I need the ball on which the slipper retainer of our axial piston pump tilts. It passes a spring's force to the retainer, which holds the slippers on the swash face.

Take the shaft axis and the ball's centre as datum, and count forwards.

- Barrel: a neck 61.4 mm in diameter, from 23 mm ahead to 29 mm behind. The ball slides along it and turns with it at 1,800 rpm.
- Spring: 62.5 mm inside, 76.5 mm outside, pressing forward with 1,020 N from the plane of the centre.
- Retainer: a hollow spherical seat of 39 mm radius, 9 to 13.5 mm ahead when square to the shaft. It tilts by up to 15°.
- Cradle: a 76 mm recess round the ball's front, 14 to 30 mm ahead when square to the shaft, tilting with the retainer.

All of it runs in mineral oil for 8,000 hours. We make 1,200 pumps a year, with one ball in each.

Only a zone of a sphere is needed, since the retainer's seat would reach at most 1.5 mm past it. The ring starts at the ball's centre plane, where its flat back is widest and carries the whole spring, and runs 21 mm forward.

That length is a compromise. At 15° of tilt the retainer's seat swings partly past both ends of the ring, but more than half its width stays supported. A longer ring would run out of wall: the 61.5 mm bore leaves 7.9 mm of flat at the back and only 1.9 mm at the front rim.

The sphere has a radius of 38.98 mm, 0.02 mm under its seat. The bore has 0.1 mm of play on the barrel's neck, so the ring can follow the spring.

Both surfaces rub, so the part is turned from 16MnCr5, case-hardened, and ground on bore and sphere. The core stays tough behind the thin rim.

At full tilt the retainer's seat sweeps over the sphere's back and front edges on every turn, and sharp ones would scrape it. Both edges are therefore rounded to 0.3 mm; the flat back is still 77.4 mm across and carries the whole spring.

The part in FreeCAD (millimetres):

```python
"""Ball guide. The origin is the ball's centre, and -Z points forwards along the shaft."""

import math

import FreeCAD as App
import Part
from FreeCAD import Vector

GUIDE_R, GUIDE_L = 39, 21
BARREL_NECK_D = 61.5
EDGE_R = 0.3

GUIDE_BALL_R = GUIDE_R - 0.02

# Zone of the ball from its equator down to the end of the guide
low_angle = -math.degrees(math.asin(GUIDE_L / GUIDE_BALL_R))
guide = Part.makeSphere(GUIDE_BALL_R, Vector(0, 0, 0), Vector(0, 0, 1), low_angle, 0, 360)
guide = guide.cut(Part.makeCylinder(BARREL_NECK_D / 2, GUIDE_L + 2, Vector(0, 0, -GUIDE_L - 1)))

# The retainer's seat sweeps over both ends of the sphere; their edges are longer than the bore's
ball_edges = [edge for edge in guide.Edges if edge.Length > math.pi * BARREL_NECK_D + 1]
guide = guide.makeFillet(EDGE_R, ball_edges)

result = guide
Part.show(result)
```
